- Stationary ring round the armature of a flywheel motor-generator. It takes the field from the rotor's teeth and passes it to a solid steel shell.
- Heights start at a ledge in the shell, where the ring rests. The shell's bore is 824 mm above the ledge and 816 mm below it.
- The rotor's teeth, 720 mm across, stand from 0 to 280 mm.
- The armature, 756 mm across, is lowered in from above. Its upper rim is 820 mm across and starts at 281 mm.
- Eight teeth of like polarity pass at up to 7,700 rpm.
- The armature's heat leaves through this ring into the shell. The space is under vacuum.
- One per machine, 100 a year.

Eight teeth at 7,700 rpm make the field here rise and fall 8 x 7,700 / 60 = 1,027 times a second. Solid steel would heat up with eddy currents, so the ring is a bonded stack of 0.2 mm electrical steel. Eddy loss grows with the square of sheet thickness, and 0.35 mm sheet would have three times as much.

A stack 280 mm high, to match the teeth, takes about 1,400 sheets. At 100 machines that is 140,000 a year, enough to pay for a stamping tool.

The outside is ground to 824.09 mm, 0.09 larger than the shell's bore. Warming the shell by 10 K opens it by about 0.1 mm, so it needs some tens of kelvin for the ring to drop in freely. Once cold it grips all round, with no gap to hold back heat in the vacuum.

The 757 mm bore leaves 0.5 mm round the armature, to be filled with thermal paste.

The part in OpenSCAD (millimetres):

```openscad
// Laminated ring.

$fn = 360;

ROTOR_H = 280;
SHELL_BORE = 412;
STACK_BORE = 378.5;
STACK_SHRINK = 0.09;
eps = 0.01;

module disc(d, z0, z1, bore = 0) {
    difference() {
        translate([0, 0, z0])
            cylinder(d = d, h = z1 - z0);
        if (bore > 0)
            translate([0, 0, z0 - eps])
                cylinder(d = bore, h = z1 - z0 + 2 * eps);
    }
}

disc(2 * SHELL_BORE + STACK_SHRINK, 0, ROTOR_H, 2 * STACK_BORE);  // shrunk into the warmed shell; it is ground 0.09 larger than the bore
```
